Each eye of a toy robot has a red pupil that glows when a lamp behind it is lit. The pupil should look like a raised bead, even when it is dark.

- It is fixed in a round bore, 10.0 mm across, in the middle of a bright ring. The bore runs from 1.4 mm behind the datum plane to 2.6 mm ahead of it.
- A circuit board with a red LED lies 2.6 mm behind the datum. The pupil must stay ahead of the datum to clear it.
- A clear lens closes the eye, about 10 mm or more ahead of the datum over the bore.
- Nobody can touch the pupil, but it must not come loose when the toy falls from 0.9 m.
- The toy has two, so 200,000 are needed a year.

Light has to come through this part and colour has to stay in it when the lamp is off, so it is moulded in red, transparent polycarbonate rather than painted.

The shape is a hollow bead, 9.94 mm across and 6.5 mm high. It is straight for the first 3 mm, a little more than the bore reaches ahead of the datum, and domed above. The 0.06 mm of play is filled with cement. A small bevel at the foot leads it into the bore. The bore has no stop, so a plain bead could slide back past the datum before the cement holds, by as much as the 2.6 mm to the board. A lip, 11.1 mm across, therefore runs round the bead from 2.6 to 3 mm above its foot. It rests on the front end of the ring, which is flat for 1 mm round the bore, and so keeps the foot at the datum. The lip is only 0.4 mm thick, so that the wall doesn't sink behind it.

The wall is about 1.3 mm at the foot and at the crown. A solid bead would sink as it cools and show a dent in its polished face. The hollow also lets the light spread before it enters the plastic, so the whole dome glows instead of one spot.

Its top ends at least 3.5 mm short of the lens. The part weighs well under a gram, so a fall loads the cement very little.

The part in build123d (millimetres):

```python
"""Pupil."""

from build123d import *

CEMENT = 0.06
PUPIL_D = 10.0
BORE_END, LIP = 2.6, 0.6  # front end of the bore, and the width of the lip that rests on it

r = (PUPIL_D - CEMENT) / 2
with BuildPart() as pupil:
    with BuildSketch(Plane.XZ):
        with BuildLine():
            Polyline((r - 1.3, 2.6), (r - 1.2, 0), (r - 0.2, 0), (r, 0.2), (r, BORE_END), (r + LIP, BORE_END), (r + LIP, 3), (r, 3))
            ThreePointArc((r, 3), (3, 5.6), (0.5, 6.5))
            Polyline((0.5, 6.5), (0, 6.5), (0, 5.2), (0.5, 5.2))
            ThreePointArc((0.5, 5.2), (2.3, 4.5), (r - 1.3, 2.6))
        make_face()
    revolve(axis=Axis.Z)

result = pupil.part
```
